- Joins the strut of a drone's landing leg to the skid that it stands on.
- Datum: the skid's axis, where the strut's axis meets it at a right angle.
- Skid: carbon tube, 20 mm outside, running through in one piece. Foam feet cover it from 142 mm on each side.
- Strut: carbon tube, 25 mm outside, coming from above.
- The strut leans 17.5° from the vertical. A hard landing pushes up with 1.2 kN, half of it at each foam foot, about 190 mm from the datum.
- The joint is permanent. It meets grass, grit and water at -20 to 60 °C.
- 600 a year.

Two tubes meet at a right angle and stay together, so long bonded sleeves do the work, and no hole weakens the carbon. I die-cast the fitting in A380, with slides for its three bores.

The sleeve round the skid is 78 mm long and 24.2 mm outside. The strut's neck reaches 48 mm above the skid's axis and holds the strut over 36 mm. Both feet push equally, so their bending balances across the skid's sleeve. The neck takes the 1.2 kN and, from the lean, 1,200 × 48 × sin 17.5° = 17 N m at its mouth.

The bores start 0.1 mm over the tubes and widen by 0.55° a side, so the slides draw; adhesive fills the rest. Walls are 1.5 to 2 mm. A floor about 2 mm thick parts the strut from the skid, and two pockets beside it take out metal where the walls meet, against shrinkage. The fitting is painted.

The model, in FreeCAD:

```python
"""T-fitting."""

import math
import FreeCAD as App
import Part
from FreeCAD import Vector

GLUE = 0.1  # the bores' narrow ends are so much over the tubes, in diameter
STRUT_OD = 25
SKID_OD = 20
TEE_LENGTH, TEE_HEIGHT, TEE_WALL, TEE_FLOOR = 78, 48, 1.8, 12


def tan(degrees):
    return math.tan(math.radians(degrees))


def post(diameter, root, end, draft):
    """A boss or core pin of that diameter at its free end, widening toward its root."""
    way = end - root
    return Part.makeCone(diameter / 2 + way.Length * tan(draft), diameter / 2, way.Length, root, way)


def rod(diameter, start, end):
    way = end - start
    return Part.makeCylinder(diameter / 2, way.Length, start, way)


def rectangle(width, height, radius, at, z):
    """The wire of a rounded rectangle, centred on at, at height z."""
    x, y = at
    dx, dy = width / 2 - radius, height / 2 - radius
    up = Vector(0, 0, 1)
    arcs = [
        Part.makeCircle(radius, Vector(x + dx, y + dy, z), up, 0, 90),
        Part.makeCircle(radius, Vector(x - dx, y + dy, z), up, 90, 180),
        Part.makeCircle(radius, Vector(x - dx, y - dy, z), up, 180, 270),
        Part.makeCircle(radius, Vector(x + dx, y - dy, z), up, 270, 360),
    ]
    edges = []
    for i, arc in enumerate(arcs):
        following = arcs[(i + 1) % 4]
        edges += [arc, Part.makeLine(arc.Vertexes[-1].Point, following.Vertexes[0].Point)]
    return Part.Wire(edges)


def drafted(width, height, radius, at, z0, z1, draft):
    """The rounded rectangle at z0, drawn in by the draft toward z1."""
    inset = abs(z1 - z0) * tan(draft)
    return Part.makeLoft([
        rectangle(width, height, radius, at, z0),
        rectangle(width - 2 * inset, height - 2 * inset, radius - inset, at, z1),
    ], True, True)


def turned(section):
    """A round piece from its half section, as (radius, z) corners."""
    points = [Vector(r, 0, z) for r, z in section]
    face = Part.Face(Part.makePolygon(points + points[:1]))
    return face.revolve(Vector(0, 0, 0), Vector(0, 0, 1), 360)


def tee_outside():
    sleeve, neck = SKID_OD / 2 + GLUE + TEE_WALL + 0.2, STRUT_OD / 2 + GLUE + TEE_WALL
    outside = rod(2 * sleeve, Vector(0, -TEE_LENGTH / 2, 0), Vector(0, TEE_LENGTH / 2, 0))
    riser = turned([(0, 1), (sleeve - 1, 1), (neck, TEE_FLOOR - 1), (neck, TEE_HEIGHT), (0, TEE_HEIGHT)])
    return outside.fuse(riser).removeSplitter()


def tee_cores():
    """The bores for the skid, from both ends, and for the strut."""
    skid = post(SKID_OD + GLUE, Vector(0, -TEE_LENGTH / 2 - 10, 0), Vector(0, 0, 0), 0.55)
    strut = post(STRUT_OD + GLUE, Vector(0, 0, TEE_HEIGHT + 10), Vector(0, 0, TEE_FLOOR), 0.55)
    for x in (-9.3, 9.3):  # pockets where the walls meet
        strut = strut.fuse(drafted(3.4, 9, 1.6, (x, 0), TEE_FLOOR + 1, TEE_FLOOR - 3, 5))
    return [skid, skid.mirror(Vector(0, 0, 0), Vector(0, 1, 0)), strut]


tee = tee_outside()
for core in tee_cores():
    tee = tee.cut(core)

result = tee.removeSplitter()
Part.show(result)
```
